The arms of our spraying drone fold level for transport, 90 degrees clockwise seen from above. This is the moving half of the hinge. Datum: the arm's axis is x, outward, and the two halves meet at x = 0; z is up.

The hinge pin is upright, 5 mm, at x = 0, y = -24. It runs in two lined bushes, 7 mm outside and 5 mm long. The fixed half's fork leaves you 16 mm of height there, centred on z = 0, after its washers. Its flange side, at y = -17.5, may serve as the stop.

Two M5 lock screws arrive along x at y = 20, z = ±12.5. They engage bronze nuts, 7 mm across with a 9.5 mm flange, pressed in from your side.

A 30 mm carbon tube continues the arm, from x = 5 outward. A 17 mm bundle of leads and hose passes through the middle and bends as the arm folds. The rotor lifts with 132 N at x = 355. Outdoors, with chemicals; 1,200 a year.

Full lift bends the joint with 132 x 0.355 = 47 N m. The flat faces must carry that, not the pin, so this half has an 8 mm flange that the lock screws pull against its mate. I mill it from 6061 and anodise it, because face, pin bore and screw holes must agree.

Two ears hold the bronze nuts, with 1.5 mm of metal round each. On the other side, a 16 mm high knuckle has a 7 mm bore for the bushes. Its back is flat, 6.5 mm from the pin's axis, so at 90 degrees it lands on the fixed flange at y = -17.5 and stops the arm.

The barrel is 34 mm across and 41 mm long. Its 30.1 mm seat takes 36 mm of tube with adhesive, and a 4.1 mm hole underneath takes a locking rivet. Even without the tube's help, the barrel would see little more than 30 MPa beyond the flange.

The way for the leads is 24 mm, with a 1 mm chamfer at the split so that they don't bend over a sharp edge.

The model, in CadQuery:

```python
"""Outer fold."""

import cadquery as cq

TUBE_D = 30
BOND = 0.1  # play of a bonded seat
LEAD_IN = 0.5
RIVET_HOLE = 4.1
FOLD_D, FOLD_L, FOLD_FLANGE, FOLD_HALF = 34, 41, 8, 17.5
FOLD_BORE, FOLD_SEAT = 24, 5  # the cables' way, and where the tube stops
PIN_Y = -24
KNUCKLE_R = 6
KNUCKLE_HALF = 8
FOLD_BUSH = (7, 5)
FOLD_EASE = 1
FOLD_RIVET_X = 26
LOCK_Y, LOCK_Z, EAR_R, EAR_BLEND = 20, 12.5, 5, 2.2
LOCK_INSERT = (7, 7.5)


def flange(way):
    """The fold's flange across the arm: the knuckles' side, and two ears for the lock screws."""
    ears = (
        cq.Workplane("YZ")
        .pushPoints([(LOCK_Y - 5, LOCK_Z), (LOCK_Y - 5, -LOCK_Z)])
        .slot2D(10 + 2 * EAR_R, 2 * EAR_R)
        .extrude(way * FOLD_FLANGE)
    )
    inner_corners = cq.selectors.BoxSelector(
        (-FOLD_FLANGE, FOLD_HALF - 0.1, -LOCK_Z), (FOLD_FLANGE, FOLD_HALF + 0.1, LOCK_Z)
    )
    return (
        cq.Workplane("YZ")
        .center((FOLD_HALF + PIN_Y - KNUCKLE_R) / 2, 0)
        .rect(FOLD_HALF - PIN_Y + KNUCKLE_R, 2 * FOLD_HALF)
        .extrude(way * FOLD_FLANGE)
        .union(ears)
        .edges("|X")
        .edges(inner_corners)
        .fillet(EAR_BLEND)
    )


def fold_half(way):
    """A barrel and its flange, from the split at x = 0 toward way."""
    barrel = cq.Workplane("YZ").circle(FOLD_D / 2).extrude(way * FOLD_L)
    seat_r = (TUBE_D + BOND) / 2
    bore = (
        cq.Workplane("XY")
        .polyline([
            (0, 0),
            (0, FOLD_BORE / 2 + FOLD_EASE),
            (way * FOLD_EASE, FOLD_BORE / 2),
            (way * FOLD_SEAT, FOLD_BORE / 2),
            (way * FOLD_SEAT, seat_r),
            (way * (FOLD_L - LEAD_IN), seat_r),
            (way * FOLD_L, seat_r + LEAD_IN),
            (way * FOLD_L, 0),
        ])
        .close()
        .revolve(360, (0, 0, 0), (1, 0, 0))
    )
    rivet = (
        cq.Workplane("XY", origin=(way * FOLD_RIVET_X, 0, 0))
        .circle(RIVET_HOLE / 2)
        .extrude(-FOLD_D)
    )
    return flange(way).union(barrel).cut(bore).cut(rivet)


HEEL = -FOLD_HALF - PIN_Y  # the outer knuckle's flat back meets the inner flange at a right angle

knuckle = (
    cq.Workplane("XY")
    .box(HEEL, 2 * KNUCKLE_R, 2 * FOLD_HALF)
    .translate((-HEEL / 2, PIN_Y, 0))
    .edges("|Z")
    .edges("<X and >Y")
    .fillet(KNUCKLE_R)
)
gaps = (
    cq.Workplane("XY")
    .pushPoints([(0, -FOLD_HALF - 10, way * (KNUCKLE_HALF + 10)) for way in (-1, 1)])
    .box(4 * FOLD_FLANGE, 20, 20)
)
pin = (
    cq.Workplane("XY")
    .center(0, PIN_Y)
    .circle(FOLD_BUSH[0] / 2)
    .extrude(FOLD_HALF, both=True)
)
inserts = (
    cq.Workplane("YZ")
    .pushPoints([(LOCK_Y, z) for z in (-LOCK_Z, LOCK_Z)])
    .circle(LOCK_INSERT[0] / 2)
    .extrude(FOLD_FLANGE)
)

result = fold_half(1).union(knuckle).cut(gaps).cut(pin).cut(inserts)
```
